A cover is wanted for the right rear wheel drive of a standing aid, where it stands beside the user's foot. Take x rearward from the rear axle, y outward from the machine's middle, z from the floor. A rail fills y 197 to 216 up to z 198 and ends at x 65. The drive's axis is at z 101.5; its 57 mm tail reaches in to y 168.4, and its 76 mm body goes out to the wheel, which starts at y 235. A 104 mm flange on the drive fills y 216 to 224. The drive's leads loop back into the rail's end, out to x 67 and in to y 172. A 4 mm gusset at x −62.5 to −58.5 braces the rail: it reaches in to y 169 and up to z 195, and stands behind a foot tube whose top is at z 72. The footplate, up to z 76, reaches y 187 ahead of x −99, and y 160 from x −78 to its end at x −63. M4 posts end at x −118, y 226.8, z 92 (facing out) and at x 15, y 168.4, z 180 (facing in). The outer wall leans in 2° from y 231 at z 50 and takes a bonded mudguard, whose foot is an arc of 117.5 mm radius about x 0, z 108. Feet need everything inside y 145. The cover goes on from above after the drive, and a brake handle, 12 mm thick at y 193, must be reached from below; the middle of its end lies at x 75, z 74 and swings 20° down. 100 a year.

Foot room decides the shape. Instead of one wide box, a slim slab covers the rail, with its inner face at y 191 to 192.5, and a boss bulges inward only from x −84 to 96, where the gusset, the drive's tail, its leads and the brake handle need it. The boss's face is at y 165; behind its 2.5 mm wall the tail has 0.9 mm of air. Its edges are rounded by 7 mm, so a shoe meets no sharp corner. Its ends slope only 18° from square, though: a rubber sole pushed straight back against the front one stops there and doesn't slide off. That end must slope by 45°, from x −65 at the boss's face to −92 at the slab: a sole then slides off with any friction under 1, and the wall still clears the gusset by 2 mm and the footplate by 6 mm.

The underside is open, which lets the cover drop over the fitted drive and leaves the brake handle within reach. An arch 80 mm wide in the outer wall passes the 76 mm drive body, and the front wall is cut out for the rail.

One M4 screw goes in from outside and one from inside, each through a 5 mm hole onto its post.

A hollow piece with walls on both sides of a rail is awkward to form, and only 100 are needed a year. It is laser-sintered in PA12 without tools, then filled and painted.

The model, in CadQuery:

```python
"""Right pod.

x runs rearward from the front axle, so the brief's rear axle is at x = 700.
The left pod, at -y, is drawn first and then mirrored.
"""

import math
import cadquery as cq

WHEEL_D = 203
AXLE_Z = WHEEL_D / 2
WHEELBASE = 700
FRAME_Y = 216  # outer face of the side frames, on which the drives seat
FRAME_T = 4
FRAME_Z = 50
FRAME_IN = FRAME_Y - FRAME_T
RAIL_TOP = 198
DUCT = (15, 50, 1.5, 3)
POD_SCREWS = ((582, 92), (715, 180))
COVER_T = 2.5
BODY_HALF = 231
DRAFT = 2
TAPER = 0.7
ARCH_W = 80
POD_X, POD_Y, POD_Z, POD_BOSS = (557, 579, 819, 826), 192.5, (72.5, 228), (626, 786, 165, 214)  # boss: front, rear, inner face, top


def tan(a):
    return math.tan(math.radians(a))


UP = (0, 0, 1)
DOWN = (0, 0, -1)
LEFT = (0, -1, 0)
RIGHT = (0, 1, 0)


def within(planes, inset=0):
    """The solid that lies behind all those planes (origin, normal), each moved in by inset."""
    solid = cq.Workplane("XY").box(3000, 3000, 3000)
    for origin, normal in planes:
        plane = cq.Plane(origin, (0, -normal[2], normal[1]), normal)
        solid = solid.cut(cq.Workplane(plane).workplane(offset=-inset).rect(8000, 8000).extrude(4000))
    return solid


def drafted(origin, normal, pull, angle=TAPER):
    """A plane that leans from that normal toward pull."""
    return origin, (cq.Vector(*normal).normalized() + cq.Vector(*pull) * tan(angle)).toTuple()


def flank_y(z):
    return BODY_HALF - (z - FRAME_Z) * tan(DRAFT)


def pod_inner_y(z):
    return POD_BOSS[2] + (z - AXLE_Z - 30) * tan(TAPER)


def pod_body(inset):
    """The left pod: a slab over the side frame, and a boss over the drive's tail."""
    (x0, x1, x2, x3), (low, high), (b0, b1, inner, top) = POD_X, POD_Z, POD_BOSS
    floor, slope = ((0, 0, low - 2 * inset), DOWN), 9 / (POD_Y - inner)
    slab = [
        ((0, -BODY_HALF, FRAME_Z), (0, -1, tan(DRAFT))),
        drafted((0, -POD_Y, high), RIGHT, UP),
        ((x0, 0, low), (low - high, 0, x1 - x0)),
        ((x3, 0, low), (high - low, 0, x3 - x2)),
        ((0, 0, high), UP),
        floor,
    ]
    boss = [
        drafted((0, -pod_inner_y(top), top), RIGHT, UP),
        drafted((b0, -inner, top), (-1, slope, 0), UP),
        drafted((b1, -inner, top), (1, slope, 0), UP),
        ((0, -inner, top), (0, slope, 1)),
        ((0, -POD_Y - 4 - 2 * inset, 0), LEFT),
        floor,
    ]
    slab_block = (
        within(slab, inset)
        .edges()
        .filter(lambda e: e.Center().z > low + 1)
        .fillet(max(3 - inset, 0.5))
    )
    boss_block = (
        within(boss, inset)
        .edges()
        .filter(lambda e: e.Center().z > low + 1 and e.Center().y > -POD_Y)
        .fillet(max(7 - inset, 0.5))
    )
    return slab_block.union(boss_block)


def pod_shell():
    near, far, rail, arch, low = DUCT[0] - FRAME_IN + 0.5, -FRAME_Y - 0.5, RAIL_TOP + 0.5, AXLE_Z + ARCH_W / 2, POD_Z[0] - 5
    # for the rail
    rail_gap = (
        cq.Workplane("YZ", origin=(POD_X[0] - 5, 0, 0))
        .polyline([(near + 1.6, low), (near, rail), (far, rail), (far - 1.6, low)])
        .close()
        .extrude(35)
    )
    wheel_arch = (
        cq.Workplane("XZ", origin=(WHEELBASE, -FRAME_Y, 0))
        .polyline([(-ARCH_W / 2 - 1, low), (ARCH_W / 2 + 1, low), (ARCH_W / 2, arch), (-ARCH_W / 2, arch)])
        .close()
        .extrude(20)
        .edges("|Y")
        .edges(">Z")
        .fillet(ARCH_W / 2 - 1)
    )
    return pod_body(0).cut(pod_body(COVER_T)).cut(rail_gap).cut(wheel_arch)


(x0, z0), (x1, z1) = POD_SCREWS
outer_hole = cq.Workplane("XZ", origin=(x0, flank_y(z0) + 1, z0)).circle(5 / 2).extrude(COVER_T + 2)
inner_hole = cq.Workplane("XZ", origin=(x1, pod_inner_y(z1) - 1, z1)).circle(5 / 2).extrude(-(COVER_T + 2))

cover = pod_shell().mirror("XZ").cut(outer_hole).cut(inner_hole)

result = cover
```
